Grippers bolt to this piece at the end of a robot's wrist. z = 0 is the output face of the last gear unit, on its axis.

- Gear side: Ø20 spigot, 2 mm high; six M3 threads on Ø47.5, at 30° and every 60°; a 3.1 mm hole, 4.5 mm deep, for a 3 mm pin on the same circle at 180°.
- Tool side: ISO 9409-1-31.5-4-M5, with four M5 on Ø31.5 at 45°, a 5 H7 pin hole at 0°, a Ø20 H7 recess and a Ø40 h8 pilot.
- At most Ø60 and 9 mm thick, as it swings past the forearm.
- Load: 6 kg tool and part, 15 N m peak about the axis.
- No press force may pass through the gear unit's bearing.
- Tools are changed often, in oil mist.
- 300 a year.

Frequent tool changes wear threads and pilots, so I choose C45 steel, turned and blackened. The piece is 56 mm across and 8 mm thick. With M5 threads right through it, a tool screw that reaches in more than 8 mm would push the flange off the gear unit and could tear its M3 screws. So only the drill runs through, and the tap stops at 6 mm of full thread, which is still more than the 4.7 mm of an M5 nut. A longer screw jams there: its unfinished end, at most two pitches or 1.6 mm long, stays 0.4 mm off the gear unit. That is only half a turn, which force could still win in the shallow threads that the tap's lead leaves below. A jammed screw also leaves the tool loose, so the robot's manual must limit the reach to 6 mm.

One 20 H7 bore runs right through. Its lower 2 mm centre on the gear's spigot, and the rest is the tool's recess, so both share one cut. The 40 mm pilot stands only 1.5 mm high.

Six M3 screws sit in 6.2 mm counterbores between the pilot and the rim, with 3.2 mm of steel under their heads. At 15 N m each screw's joint carries 15,000 / 23.75 / 6 = 105 N, which friction can hold. A reamed hole takes a 3 mm dowel that sets the angle. It is pressed in on the bench and only slips into the gear unit, so the bearing sees no press force.

CAD program (CadQuery, mm):

```python
"""Tool flange. z is measured from J5, the axis on which the wrist bends; the output face of J6, the last gear unit, lies at z = 84."""

import cadquery as cq

HAND = 92  # J5 to the tool face
PITCH = {3: 0.5, 4: 0.7, 5: 0.8, 6: 1.0, 10: 1.5, 12: 1.0, 16: 1.5}  # M12 and M16 are the fine threads of fittings
CLEAR = {3: 3.4, 4: 4.5, 5: 5.5, 6: 6.6}
SINK = {3: 6.2, 4: 7.6}  # counterbores
LEAD = 0.5  # lead-in chamfer
FIT = 0.02

J6_OUT = 84
DOWEL = (3, 8)  # pressed into the tool flange, which it clocks to the J6 output

outside = [
    (27.5, J6_OUT),
    (28, J6_OUT + LEAD),
    (28, HAND - 2),
    (27.5, HAND - 1.5),
    (19.99, HAND - 1.5),
    (19.99, HAND - 0.3),
    (19.69, HAND),
]
inside = [(10 + LEAD, J6_OUT), (10, J6_OUT + LEAD), (10, HAND - LEAD), (10 + LEAD, HAND)]

tool_face = cq.Workplane("XY", origin=(0, 0, HAND))
bolt_face = cq.Workplane("XY", origin=(0, 0, HAND - 1.5))

# The tool threads end 2 short of the gear unit, so that a long tool screw jams in them before it can push the flange off, unless it is forced; only their drill runs through
result = (
    cq.Workplane("XZ")
    .polyline([*outside, *reversed(inside)])
    .close()
    .revolve(360, (0, 0), (0, 1))
    # counterbores and bolt holes
    .copyWorkplane(bolt_face)
    .polarArray(47.5 / 2, 30, 360, 6)
    .cboreHole(CLEAR[3], SINK[3], 3.3)
    # tool threads
    .copyWorkplane(tool_face)
    .polarArray(31.5 / 2, 45, 360, 4)
    .cboreHole(5 - PITCH[5], 5, 6.05)
    # pin hole
    .copyWorkplane(tool_face)
    .pushPoints([(31.5 / 2, 0)])
    .hole(5)
    # dowel hole
    .copyWorkplane(bolt_face)
    .pushPoints([(-47.5 / 2, 0)])
    .hole(DOWEL[0] - FIT)
)
```
